Background: the outer rotor of a drone's electric motor needs a ring that carries its magnets and closes their magnetic circuit.

Heights are from the magnets' lower edge.

- The magnets are a bought set of 42 poles, 32 mm high and 153.9 mm over their outside. They are bonded in.
- The rotor's aluminium top has a skirt 156.94 mm in diameter that reaches from +33 to +40 mm, and a 160 mm shoulder that rests on the ring at +40 mm.
- Two radial spring pins, 3 mm in diameter, join ring and skirt at +36.5 mm, on opposite sides. The skirt is also bonded in.
- A fixed housing ends at -3.5 mm. The ring must not rub on it.
- Peak torque is 65 N m. Top speed is 2,200 rpm.
- The ring is exposed to rain.
- Every gram turns with the rotor, and there are twelve on each aircraft.

Annual quantity: 1,800.

The ring has to conduct flux, so it is mild steel, S235, turned from tube. The bore is 154 mm, which leaves 0.05 mm all round for the magnets' adhesive. The outside is 160 mm, flush with the rotor's shoulder.

That makes the wall 3 mm behind the magnets. A pole spans π × 154 / 42 = 11.5 mm, and half its flux turns each way. Taking 0.8 T in the air gap, the wall carries 0.8 × 5.8 / 3 = 1.5 T, which mild steel still conducts well.

Above the magnets no flux has to pass, so the bore opens to 157 mm. The skirt centres there, in a wall of 1.5 mm. If the pins took all the torque, each would carry 414 N, or 414 / (3 × 1.5) = 92 MPa of bearing.

The ring starts at -2.5 mm, which leaves 1 mm to the housing. Its outside is painted against rust; the bore stays bare for the adhesive. The 2.5 mm of bore below the magnets would rust, so that strip is painted once they are bonded in. So would the 1 mm between magnets and skirt, which is filled with adhesive.

CAD program (CadQuery, mm):

```python
"""Rotor ring. The magnets' lower edge is at Z = 30; the bell is the rotor's aluminium top."""

import cadquery as cq

MOTOR_D = 160
RING_BORE = 154
RING_Z = 27.5
CARRIER_TOP = 70
BELL_SKIRT_D = 157
RING_PIN_D = 3
RING_PIN_Z = 66.5

BELL_LOW, SKIRT_R = CARRIER_TOP - 7, BELL_SKIRT_D / 2
RING_MOUTH = [(SKIRT_R + 0.5, CARRIER_TOP), (SKIRT_R, CARRIER_TOP - 1), (SKIRT_R, BELL_LOW - 0.5), (RING_BORE / 2, BELL_LOW - 0.5)]  # the iron is at full thickness behind the magnets
RING_SECTION = [(RING_BORE / 2, RING_Z), (MOTOR_D / 2, RING_Z), (MOTOR_D / 2, CARRIER_TOP), *RING_MOUTH]


def ring_pin_holes(d):
    """Two spring pins carry the ring's torque into the bell."""
    return cq.Workplane("YZ", origin=(0, 0, RING_PIN_Z)).circle(RING_PIN_D / 2).extrude(d / 2 + 1, both=True)


ring = (
    cq.Workplane("XZ")
    .polyline(RING_SECTION)
    .close()
    .revolve(360, (0, 0, 0), (0, 1, 0))
    .cut(ring_pin_holes(MOTOR_D))
)

result = ring
```
